- A collar for the lower end of a strut, where a telescopic tube slides out. It seats the screw that guides the tube.
- Datum: the tube's axis and the strut's end face.
- Strut end: 21 × 21 mm with 8 mm corner radii.
- Tube: 16 mm outside. One side has a blind slot whose floor is 6.8 mm from the axis.
- Screw: M2.5 × 6 button head, 4.7 mm across the head. It threads into the strut's flank 21 mm from the end, and its tip must stop 0.2 mm short of the slot's floor.
- On the strut's rear face the rim of a thumb button's hole lies 30.5 mm from the end and must stay open.
- Loads: a hand's pull on the tube, knocks and scuffs.
- Sweat, dust, indoor light.
- Quantity: 4,000 a year.

The screw's depth sets the main dimension. A 6 mm screw that ends 0.2 mm off a floor at 6.8 mm needs its head seated 13.0 mm from the axis. The band is 28 mm wide there, so the head sits in a spot face 1 mm deep. A stock 6 mm screw may be 0.24 mm too long, which would put its tip 0.04 mm past the slot's floor and make the tube drag. So the screws are gauged, and any over 6.0 mm is dressed to length before it goes in.

A moulded bore needs play and draft to slide over the strut, and that would let the band rattle. So there is at least 0.2 mm of play all round, except for a 4.2 mm wide pad under the screw that meets the strut's flank. Tightening draws the pad home and fixes the seat's height.

The band covers 26 mm of the strut and leaves the button's hole 4.5 mm clear. A 2 mm end wall with a 17 mm hole covers the strut's end face and lets the tube pass. ASA stands light and scuffs, and the load is too small to ask for more. The core forms the bore, and a side slide forms the screw's hole.

The model, in build123d:

```python
"""Band. X runs down the tube's axis, with the strut's end face at X = 356. The screw enters from +Y, and the strut's rear faces +Z.

STRUT_FRONT and STRUT_BACK serve only to give the strut's depth.
"""

import math
from collections import namedtuple
from build123d import *

Eye = namedtuple("Eye", "x y r")  # an outline runs round it, anticlockwise if r is positive
RIB_DRAFT = 0.6
MOULD_PLAY = 0.2  # on each face of the moulded bore
STRUT_FRONT, STRUT_BACK, STRUT_END = 10.5, 31.5, 356
SHANK_W = 21
SHANK_R = 8
TUBE_D = 16
GUIDE_X = 335
GUIDE_DEPTH, GUIDE_SCREW, GUIDE_PLAY = 1.2, 6, 0.2  # the slot is blind, so that the tube stays a closed section; the screw's length, and the room under its tip
BAND_X, BAND_W, BAND_DEPTH, BAND_R = (330, 358), 28, 27, 11
BAND_PAD_W, BAND_HOLE, BAND_SPOT = 4.2, 2.9, 5.5  # the screw draws the pad against the shank


def polar(r, angle, about=(0, 0)):
    return about[0] + r * math.cos(math.radians(angle)), about[1] + r * math.sin(math.radians(angle))


def heading(a, b):
    return math.degrees(math.atan2(b[1] - a[1], b[0] - a[0]))


def swing(x, z, angle=0):
    """A frame at x, z whose X axis is raised by angle."""
    return Pos(x, 0, z) * Rot(0, -angle, 0)


def across(x, z, y=0, toward=1):
    """The place of a round part whose axis runs across the strut."""
    return Pos(x, y, z) * Rot(-90 * toward, 0, 0)


GUIDE_FLOOR = TUBE_D / 2 - GUIDE_DEPTH
GUIDE_SEAT = GUIDE_FLOOR + GUIDE_PLAY + GUIDE_SCREW


def course(points, closed=True):
    """Lines and tangent arcs through corners (x, y), rounded corners (x, y, r) and eyes."""
    count, runs = len(points), []
    for a, b in zip(points, points[1:] + points[:closed]):
        ra, rb = (p.r if isinstance(p, Eye) else 0 for p in (a, b))
        way = heading(a, b) - math.degrees(math.asin((rb - ra) / math.dist(a[:2], b[:2])))
        runs.append([Vector(polar(ra, way - 90, a)), Vector(polar(rb, way - 90, b)), Vector(polar(1, way))])
    arcs = {}
    for k in range(count) if closed else range(1, count - 1):
        before, after = runs[k - 1], runs[k]
        if len(points[k]) == 3:
            if not isinstance(points[k], Eye):
                back = points[k][2] * math.tan(math.radians(before[2].get_angle(after[2])) / 2)
                before[1], after[0] = before[1] - before[2] * back, after[0] + after[2] * back
            arcs[k] = [Edge.make_tangent_arc(before[1], before[2], after[0])]
    return [edge for k, run in enumerate(runs) for edge in arcs.get(k, []) + [Edge.make_line(*run[:2])]]


def upward(face):
    return face if face.normal_at().Z > 0 else -face


def outline(points):
    return upward(Face(Wire(course(points))))


def oblong(xs, ys, r=0):
    return outline([(x, y, r)[:2 + bool(r)] for x, y in ((xs[0], ys[0]), (xs[1], ys[0]), (xs[1], ys[1]), (xs[0], ys[1]))])


def span(width, middle=0):
    return middle - width / 2, middle + width / 2


def drafted(profile, amount, taper, both=False):
    """An extrusion whose walls lean in by a draft angle, or out if that is negative."""
    bodies = []
    for face in profile.faces():
        for way in (1, -1)[:1 + both]:
            pull = face.normal_at() * way * amount
            body = Solid.extrude(face, pull)
            walls = body.faces().filter_by(lambda wall: abs(wall.normal_at().dot(face.normal_at())) < 0.5)
            bodies.append(body.draft(walls, Plane(face.center(), z_dir=pull), taper))
    return Part() + bodies


def band_bore():
    with BuildPart() as bore:
        floor = oblong(span(SHANK_W + 2 * MOULD_PLAY), span(STRUT_BACK - STRUT_FRONT + 2 * MOULD_PLAY), SHANK_R)
        add(drafted(Plane.YZ.offset(STRUT_END) * floor, BAND_X[0] - STRUT_END, -RIB_DRAFT))
        pad = [(BAND_X[0], SHANK_W / 2 + 0.6), (BAND_X[0] + 2, SHANK_W / 2), (STRUT_END, SHANK_W / 2), (STRUT_END, SHANK_W), (BAND_X[0], SHANK_W)]
        extrude(outline(pad), BAND_PAD_W / 2, both=True, mode=Mode.SUBTRACT)
    return bore.part


with BuildPart() as band:
    add(drafted(Plane.YZ.offset(BAND_X[0]) * oblong(span(BAND_W), span(BAND_DEPTH), BAND_R), BAND_X[1] - BAND_X[0], RIB_DRAFT))
    fillet(band.edges().filter_by(Plane.YZ), 1)
    add(band_bore(), mode=Mode.SUBTRACT)
    with Locations(swing(BAND_X[1], 0, -90)):
        CounterSinkHole(TUBE_D / 2 + 0.5, TUBE_D / 2 + 1, 5, 90)
    with Locations(across(GUIDE_X, 0, BAND_W / 2)):
        CounterBoreHole(BAND_HOLE / 2, BAND_SPOT / 2, BAND_W / 2 - GUIDE_SEAT, 5)

result = band.part
```
